Design the rotor of a 60 mm fan that cools a router. Datum: on the axis at the housing's outlet face, z toward the outlet, in mm.

- Housing: bore 56.0 at z -3, widening to 56.4 at z -22.5. The motor's seat and struts reach down to z -3; the inlet face is at z -25.
- Motor: a steel cup, 28 across, from z -22.8 (closed end) to -7. Its closed end has three holes, 2.5 across and 1.8 deep, on a 16 circle.
- It turns clockwise as seen on the outlet, at 8,500 rpm, from 8.4 W, and must blow toward the outlet.
- It must run true on the cup and never slip.
- Air up to 50 °C; UL 94 V-0.
- 16,000 a year.

Seven blades on a 32 mm hub are moulded in one piece with it, in PBT-GF30 V0. Seen along the axis, each blade stays inside its 360/7 = 51° share, so the blades do not overlap and the mould opens straight, without slides. The hub is drafted 1° toward each half.

The tips run on a 54.6 mm circle, 0.7 mm inside the bore at its narrowest. At 24 m/s tip speed the stress from spinning is of the order of density × speed² = 0.9 MPa, so stiffness and balance matter more than strength.

Inside, six ribs, 8 mm long, stand 0.02 mm inside the cup's 14 mm radius, so they grip it and centre the hub; epoxy fills the space between them. At full speed the torque is at most 8.4 W / 890 rad/s = 9 mN·m. Three 2 mm pegs stand in the cup's holes and would carry it, at 0.4 N each, if the glue let go. The hub ends 0.5 mm below the struts and 0.5 mm inside the inlet.

The model, in FreeCAD:

```python
"""Impeller. Turns clockwise as seen on the outlet, and blows upward. The blades do not overlap, so the mould opens straight."""

from math import radians, tan
import FreeCAD as App
import Part
from FreeCAD import Vector

FAN_T = 25
HUB_DRAFT = tan(radians(1))
BORE = 56
HUB_D, BLADES, TIP_GAP = 32, 7, 0.7
HUB_TOP, HUB_NOSE, HUB_FLOOR, HUB_R = -3.5, -24.5, -22.8, 1.2
BLADE_Z, BLADE_RISE, CAMBER, BLADE_LAND = -14, 15, 1.2, 0.3
BLADE_SECTIONS = [(12, 10, 0, 2.6), (20.5, 17, -0.5, 2), (29, 24, -4, 1.8)]  # radius, width, sweep, height of the edge
PARTING_Z, SHUT_OFF = BLADE_Z - BLADE_RISE / 2 - BLADE_LAND, tan(radians(3.5))  # the mould parts just under the blades, and its steps lean
CUP_D = 28
GLUE_GAP = 0.03
RIBS, RIB_D, RIB_L, RIB_CRUSH = 6, 1, 8, 0.02  # parallel ribs that centre the impeller on the cup
DOG_D = 2
DOG_H = 1.5
DOG_CIRCLE = 16


def camber_line(radius, width, sweep, lift=0):
    """Leading edge, middle and trailing edge of a blade's section."""
    return [
        Vector(radius, sweep + k * width / 2, BLADE_Z + lift + k * BLADE_RISE / 2 - (0 if k else CAMBER))
        for k in (-1, 0, 1)
    ]


def cone(bottom, top, height, z):
    """An upright cone that stands on z."""
    return Part.makeCone(bottom, top, height, Vector(0, 0, z))


def polar(shape, count):
    """Copies of a shape, evenly spaced around the axis."""
    return [shape.rotated(Vector(0, 0, 0), Vector(0, 0, 1), i * 360 / count) for i in range(count)]


def under_blade():
    """The room between a blade's camber line and the hub's nose."""
    sections = []
    for radius, width, sweep, _ in BLADE_SECTIONS:
        lead, middle, trail = camber_line(radius, width, sweep)
        before, after = lead.y - BLADE_LAND, trail.y + BLADE_LAND
        outline = Part.makePolygon([
            trail,
            Vector(radius, after, trail.z),
            Vector(radius, after + (trail.z - HUB_NOSE) * SHUT_OFF, HUB_NOSE),
            Vector(radius, before, HUB_NOSE),
            Vector(radius, before, lead.z),
            lead,
        ])
        sections.append(Part.Wire([Part.Arc(lead, middle, trail).toShape(), outline]))
    return Part.makeLoft(sections, True)


hub, height, band = HUB_D / 2, HUB_TOP - HUB_NOSE, PARTING_Z - HUB_NOSE - HUB_R

sections = []
for radius, width, sweep, edge in BLADE_SECTIONS:
    lead, _, trail = camber_line(radius, width, sweep)
    upper, lower = [camber_line(radius, width - BLADE_LAND, sweep, s * edge / 2) for s in (1, -1)]
    sections.append(Part.Wire([
        Part.Arc(*lower).toShape(),
        Part.makePolygon([lower[2], trail, upper[2]]),
        Part.Arc(upper[2], upper[1], upper[0]).toShape(),
        Part.makePolygon([upper[0], lead, lower[0]]),
    ]))
blade = Part.makeLoft(sections, True).common(
    Part.makeCylinder(BORE / 2 - TIP_GAP, FAN_T, Vector(0, 0, -FAN_T))
)

# under a blade the hub is drafted the other way
pad = cone(hub, hub + height * HUB_DRAFT, height, HUB_NOSE + HUB_R).common(under_blade())

impeller = cone(hub, hub - height * HUB_DRAFT, height, HUB_NOSE)
nose_edge = min(impeller.Edges, key=lambda e: e.CenterOfMass.z)
impeller = impeller.makeFillet(HUB_R, [nose_edge])
# up to the parting, drafted like the pads
impeller = impeller.fuse(cone(hub, hub + band * HUB_DRAFT, band, HUB_NOSE + HUB_R))

impeller = impeller.multiFuse(polar(pad, BLADES) + polar(blade, BLADES))

seat, depth = CUP_D / 2 + GLUE_GAP, HUB_TOP - HUB_FLOOR
impeller = impeller.cut(cone(seat, seat + depth * HUB_DRAFT, depth, HUB_FLOOR))

dog = Part.makeCylinder(DOG_D / 2, DOG_H, Vector(DOG_CIRCLE / 2, 0, HUB_FLOOR))
impeller = impeller.multiFuse(polar(dog, 3))

rib = Part.makeCylinder(RIB_D / 2, RIB_L, Vector((CUP_D + RIB_D) / 2 - RIB_CRUSH, 0, HUB_FLOOR))
impeller = impeller.multiFuse(polar(rib, RIBS))

result = impeller.removeSplitter()
Part.show(result)
```
